Each end of a robot track needs a part that closes the bed and takes the buffers' blow. Measure from the floor and the track's centreline.

- Bed flanges behind it: M20 threads at x = ±445, heights 160 and 275. The flanges reach from 65 to 300 high.
- Buffers with M12 studs: x = ±400, height 405. Each pushes outward with up to 30 kN in a crash.
- A sheet guard may hang on M20 bolts at x = ±566, heights 117 and 217.
- Angles that hold the rail covers: M6 at x = ±465 and ±495, height 422.
- Switch cams pass through at up to x = ±321, at heights 340 to 380. The trough between the beams has its floor at 190; leave it open above that.

Stay below 500 high and within 1.3 m of width. Indoor, dusty. Two a track, 80 a year; there is no money for tooling.

The buffers sit 130 above the upper flange screws, so each side of the plate is a short cantilever: 30,000 × 130 = 3.9 kN m. There the plate is 200 wide less a 22 hole. At 25.4 thick, that gives 204 MPa. S235 would leave a margin of only 1.1; S355 gives 1.7, so I take S355 and need no ribs.

One flat piece spans both beams. A notch 650 wide, open at the top, goes down to height 188. It lets the cams through with 4 to spare, and its lower corners are rounded to 15, since that is where a sharp corner would start a crack. Ears out to x = ±600 carry the guard bolts.

It is plasma-cut from plate, then drilled and tapped. The guard and cover-angle holes are threaded, so those parts go on from one side. The same plate fits both ends of the track.

The model, in CadQuery:

```python
"""End plate."""

import cadquery as cq

SHEET = 3.04
PLATE_T = 25.4
CLEAR = {5: 5.5, 6: 6.6, 8: 9, 10: 11, 12: 13.5, 16: 18, 20: 22, 24: 26}
BEAM_X = 445
EAR_OUT = 600
EAR_BOTTOM = 65
EAR_TOP = 270
CORNER_R = 8
EAR_X = 566
EAR_HOLES = [(EAR_X, 117), (EAR_X, 217)]
END_BOLTS = [(BEAM_X, 160), (BEAM_X, 275)]
END_HALF, END_TOP, NOTCH_HALF, NOTCH_Z, END_R = 525, 450, 325, 188, 15
BUFFER_X = 400
BUFFER_Z = 405
TIE_X = 480
TIE_HOLE_Y = 25
TIE_XS = (-15, 15)
COVER_UNDER = END_TOP - SHEET


def both(points):
    return [(s * x, y) for s in (-1, 1) for x, y in points]


BUFFER_HOLES = both([(BUFFER_X, BUFFER_Z)])
CLEAT_HOLES = both([(TIE_X + x, COVER_UNDER - TIE_HOLE_Y) for x in TIE_XS])

right = [
    (EAR_OUT, EAR_BOTTOM),
    (EAR_OUT, EAR_TOP),
    (END_HALF, EAR_TOP),
    (END_HALF, END_TOP),
    (NOTCH_HALF, END_TOP),
    (NOTCH_HALF, NOTCH_Z),
]
left = [(-x, y) for x, y in reversed(right)]

plate = (
    cq.Workplane("XY")
    .polyline(right + left)
    .close()
    .extrude(PLATE_T)
    .edges("|Z")
    .filter(lambda e: abs(e.Center().x) < NOTCH_HALF + 1)
    .fillet(END_R)
    .edges("|Z")
    .filter(lambda e: abs(e.Center().x) > END_HALF - 1)
    .fillet(CORNER_R)
)

plate = (
    plate.faces(">Z")
    .workplane(origin=(0, 0, PLATE_T))
    .pushPoints(both(END_BOLTS))
    .hole(CLEAR[20])
    .pushPoints(both(EAR_HOLES))
    .hole(20)
    .pushPoints(BUFFER_HOLES)
    .hole(CLEAR[12])
    .pushPoints(CLEAT_HOLES)
    .hole(6)
)

result = plate
```
